Four lead batteries of 13 kg each stand in a steel locating frame in a vehicle's hull. Because case sizes vary, the frame leaves 1 mm free on every side, and the batteries would knock on rough ground. A part on top of the frame is to stop this.

From the centre of the group:
- Cases are 197 × 166 mm, with centres at ±104 mm across and ±93 mm along.
- M8 tie bolts pass at ±104 mm across, on the middle line.
- Hull walls stand at ±222 mm, and a cross bar at 189 mm to the rear.
- A clamp holds the batteries down; this part only locates them sideways, at up to 1 g.
- Acid traces and damp are possible.
- 300 a year.

The part must give way to a large case and still hold one of nominal size closely, so it is elastic; a smaller case keeps a little play. I use a 6 mm sheet of EPDM, which stands damp and dilute acid. It is glued to the frame.

Its four openings have the nominal case size, 197 × 166 mm, without the frame's 1 mm of play. The rubber edge therefore meets the case before the steel does. At 1 g a battery pushes with about 130 N on an edge of 166 × 6 mm, only 0.13 MPa.

The outline is 428 × 372 mm, which stays inside the walls and the cross bar. Strips of 11 mm remain between the cases across the hull, and 20 mm along it. One sheet is quicker to place than separate strips and keeps all four openings in register.

The tie bolts pass through 10 mm holes. Laser cutting needs no tool at 300 a year.

The model, in build123d:

```python
"""Battery liner. It takes up the play that the frame leaves for the cases' tolerance.

The centre of the group is at x = 0, y = 650, and +y points to the rear; z = 0 is the underside, which lies on the frame.
"""

from build123d import *

SIDES = (1, -1)
PAD_T = 6
BATTERY = (197, 166, 170)
BATTERY_X = 104
BATTERY_Y = (557, 743)
TIE_BOLTS = [(s * BATTERY_X, sum(BATTERY_Y) / 2) for s in SIDES]


def block(x, y, z, radius=0.0, along=Axis.Z):
    """A box between limits (a number: that size about 0), its edges along one axis rounded."""
    lo, hi = zip(*[sorted(v) if isinstance(v, tuple) else (-v / 2, v / 2) for v in (x, y, z)])
    box = Solid.make_box(*(b - a for a, b in zip(lo, hi)), Plane(lo))
    return box.fillet(radius, box.edges().filter_by(along)) if radius else box


def rod(d, x, y, z):
    """A cylinder along the one coordinate that is given as (from, to)."""
    p, q = (Vector(*(v[k] if isinstance(v, tuple) else v for v in (x, y, z))) for k in (0, 1))
    return Solid.make_cylinder(d / 2, (q - p).length, Plane(origin=p, z_dir=q - p))


def bore(d, place, deep=12.0):
    """A cylinder along a place's z, reaching deep to both sides."""
    return place * rod(d, 0, 0, (-deep, deep))


def cut(*solids):
    """Takes solids out of the piece that is being built."""
    add(list(solids), mode=Mode.SUBTRACT)


def worked(blank, *holes):
    """A piece from a blank, less its holes and cut-outs."""
    with BuildPart() as piece:
        add(blank)
        if holes:
            cut(*holes)
    return piece.part


thickness = PAD_T
play = 0
bolt_d = 10

seats = [Pos(s * BATTERY_X, y) * block(BATTERY[0] + 2 * play, BATTERY[1] + 2 * play, 20, 6) for s in SIDES for y in BATTERY_Y]

result = worked(block(428, (BATTERY_Y[0] - 93, BATTERY_Y[1] + 93), (0, thickness), 8), *seats, *[bore(bolt_d, Pos(*p)) for p in TIE_BOLTS])
```
